- Axle on which the end joint of a prosthetic thumb turns.
- Heights are along the axle from the thumb's middle plane.
- Support: a steel spine from −8.8 to −7.3 mm, with a reamed 4 mm hole. This is the only stiff support.
- The moving tip has a 4.1 mm bore and lies between −7 and +7 mm. Its underside may be hollowed round the axle, up to 7 mm across and 1.5 mm deep.
- Thin plastic covers lie outside: the lower one from −10.3 mm against the spine, the upper one's outer face at 11 mm. The upper one takes the axle's end in a 4.1 mm pocket that ends at 9.6 mm. The axle fixes both, and they must come off for repair.
- A link pulls the tip with up to 90 N at height 8.1 mm, when the motor stalls with the thumb fully open, and tries to tilt the axle.
- 120 a year.

The pull acts 15 mm above the spine, and 1.5 mm of hole cannot keep a plain pin upright. So the axle has a collar, 5.6 mm across and 1.2 mm high, that stands on the spine in the tip's hollow.

Below the collar a 4 mm spigot enters the hole but ends 0.1 mm short of the far face. An M2.5 screw from below can therefore draw the collar down, and it holds the lower cover in the same stroke. Its head cannot bear on that cover's 1.5 mm of plastic, though. To keep the collar from tipping over its edge takes 90 N × 15.4 mm / 2.8 mm = 495 N, which is 43 MPa under a 4.7 mm head, and the plastic would creep away from it. So the cover's designer is asked for a flanged steel sleeve round the screw that stands on the spine: 5.2 mm across with a 2.7 mm bore, and 1.6 mm long under a flange 7 mm across and 0.5 mm thick. It sits in a 5.3 mm hole, with no more than 1.5 mm of plastic under the flange, so that the spine and not the cover takes the clamp. A 5 mm screw then reaches 2.8 mm into the axle's thread. Tightened to 0.35 N m, the screw then pulls with about 700 N, steel on steel. A second M2.5 thread at the top, at 9.6 mm, holds the upper cover.

The barrel is 3.96 mm across. Just above the collar the thread hollows it, and 90 N × 14.2 mm would give about 250 MPa if the upper cover helped nothing. Annealed stainless 303 is sure of only 190 MPa, and the thin plastic cover is too soft to be counted on for the rest. So the axle is turned from cold-drawn 303 with a yield of at least 350 MPa. The steel cuts cleanly. Barrel, spigot and collar seat are turned in one chucking, so the axle stands square.

The part in FreeCAD (millimetres):

```python
"""Thumb tip pivot. Its spigot ends inside the spine, so that the lower screw draws its collar down on the spine and keeps it upright."""

import FreeCAD as App
import Part
from FreeCAD import Vector

FIT = 0.04  # running clearance, off the shaft
STRUT_T = 1.5
BARREL_D = 4
BARREL_Z = (-8.9, 9.6)
BARREL_FOOT_D, BARREL_FOOT_T = 5.6, 1.2  # the collar on which the tip's pivot stands on the spine
THUMB_ROOM_Z = (-7.3, 9)
PITCH = {1.6: 0.35, 2: 0.4, 2.5: 0.45, 3: 0.5, 4: 0.7, 5: 0.8, 6: 1, 12: 1.75}
Z = Vector(0, 0, 1)


def tapped(at, along, size, thread):
    """Returns the tapping drill's hole and the thread's, as solids to cut."""
    pitch = PITCH[size]
    d = round(size - pitch, 2)
    return [
        Part.makeCylinder(d / 2, thread + 3 * pitch, at, along),
        Part.makeCylinder(size / 2, thread, at, along),
    ]


PAD_Z = THUMB_ROOM_Z[0]
SPINE_Z = PAD_Z - STRUT_T
SPIGOT_FOOT = SPINE_Z + 0.1
BARREL_R = (BARREL_D - FIT) / 2
TIP_BARREL_THREADS = [
    *tapped(Vector(0, 0, SPIGOT_FOOT), Z, 2.5, 5),
    *tapped(Vector(0, 0, BARREL_Z[1]), -Z, 2.5, 5),
]

# cold-drawn stainless 303, yield at least 350 MPa
low = SPIGOT_FOOT + 0.2
high = BARREL_Z[1] - 0.3
barrel = Part.makeCylinder(BARREL_R, high - low, Vector(0, 0, low))
foot_chamfer = Part.makeCone(BARREL_R - 0.2, BARREL_R, 0.2, Vector(0, 0, SPIGOT_FOOT))
top_chamfer = Part.makeCone(BARREL_R, BARREL_R - 0.2, 0.3, Vector(0, 0, high))
collar = Part.makeCylinder(BARREL_FOOT_D / 2, BARREL_FOOT_T, Vector(0, 0, PAD_Z))
pivot = barrel.multiFuse([foot_chamfer, top_chamfer, collar]).removeSplitter()

for hole in TIP_BARREL_THREADS:
    pivot = pivot.cut(hole)

result = pivot
Part.show(result)
```
